- Drives the slide of a portable roughness tester, through a brass nut threaded M4 x 0.5.
- Datum: the inner face of the front bearing; distances run rearward along the axis.
- Front bearing: -3 to 0. Rear bearing: 51.6 to 54.6. Both have 3 mm bores and flanges that bear on the outer sides of two fixed walls.
- Nut: 8 mm long, sweeps from 7.3 to 33.3.
- Motor coupling: starts at 55.1, bore 3 mm and 3.9 mm deep, M2 set screw at 57.1.
- Assembly: passes forward through the rear wall and the nut into the front bearing, already in place. The rear bearing follows.
- Speed: 60 rpm while tracing at 0.5 mm/s, 120 rpm at 1 mm/s. The slide must stay put with the motor off.
- Thrust either way: 3 N in use, about 70 N if the motor stalls against a stop (estimate, to be tested).
- Quantity: 3,000 a year, in air with oil mist.

This is a shaft with a thread on part of it, so it is turned from 303 stainless, which cuts freely and does not rust. The M4 x 0.5 thread has a slope of only about 4%, so friction holds the slide when the motor stops.

The thread is 34.5 mm long and covers the nut's whole sweep. Behind it the shank stays plain, because the nut never gets there. A small centre in the front end supports the bar while the thread is cut.

Both journals are 2.98 mm, so they slide into the 3 mm bearings and are held with retaining compound. The front shoulder meets the inner ring at the datum. Outside that ring, a 2.3 mm groove takes an E-clip, with room for a 0.5 mm shim between clip and ring. A 70 N stall pulls on the groove's core with 70 / 4.15 = 17 MPa, which is little. The rear shoulder stops 0.3 mm short of its bearing, so the two shoulders cannot fight over length.

A flat at the rear end, 3.7 mm long, gives the coupling's set screw a seat.

The model, in build123d:

```python
"""Feed screw, drawn rearward along z from its front end; the datum, the front bearing's inner face, is at z = 5.5.

The _X and _XS values are places along the tester, where the datum is at -42.8.
"""

from build123d import *

STROKE, OVERTRAVEL, PARKED = 17.5, 0.25, 1
BLOCK_X = -9
BLOCK_L = 28
TRAVEL = STROKE + 2 * OVERTRAVEL
REAR_X = BLOCK_X + BLOCK_L / 2 + PARKED
FRONT_X = REAR_X - BLOCK_L - TRAVEL
END_T = 5
BEARING_BORE = 3
FLANGE_T = 0.8
JOURNAL_D = BEARING_BORE - 0.02
FEED_X = -48.3
FEED_L = 64.3
FEED_D = 4
JOURNAL_LS = (5.5, 7.5)
CLIP_GROOVE_D = 2.3
CLIP_GROOVE_W = 0.65
FLAT_L = 3.7
FLAT_DEPTH = 0.5
BEARING_XS = (FRONT_X - END_T - FLANGE_T, REAR_X + END_T + FLANGE_T)
SHIM_T = 0.5
CLIP_X = BEARING_XS[0] - SHIM_T  # the front inner ring lies between the screw's shoulder and the clip's shim
CUT = Mode.SUBTRACT


def turned(*points):
    """A solid of revolution about z, from its (r, z) outline."""
    with BuildPart() as part:
        with BuildSketch(Plane.XZ):
            Polygon(*points, align=None)
        revolve(axis=Axis.Z)
    return part.part


r, j, (front, rear), groove = FEED_D / 2, JOURNAL_D / 2, JOURNAL_LS, CLIP_X - FEED_X
with BuildPart() as screw:
    add(turned((0, 1), (0.6, 0), (j - 0.2, 0), (j, 0.2), (j, front), (r - 0.35, front), (r, front + 0.35), (r, FEED_L - rear),
               (j, FEED_L - rear), (j, FEED_L - 0.2), (j - 0.2, FEED_L), (0, FEED_L)))
    with BuildSketch(Plane.XY.offset(groove)):
        Circle(r)
        Circle(CLIP_GROOVE_D / 2, mode=CUT)
    extrude(amount=-CLIP_GROOVE_W, mode=CUT)
    with Locations((0, BEARING_BORE / 2 - FLAT_DEPTH, FEED_L)):  # flat for the coupling's screw
        Box(FEED_D, FEED_D, FLAT_L, align=(Align.CENTER, Align.MIN, Align.MAX), mode=CUT)

result = screw.part
```
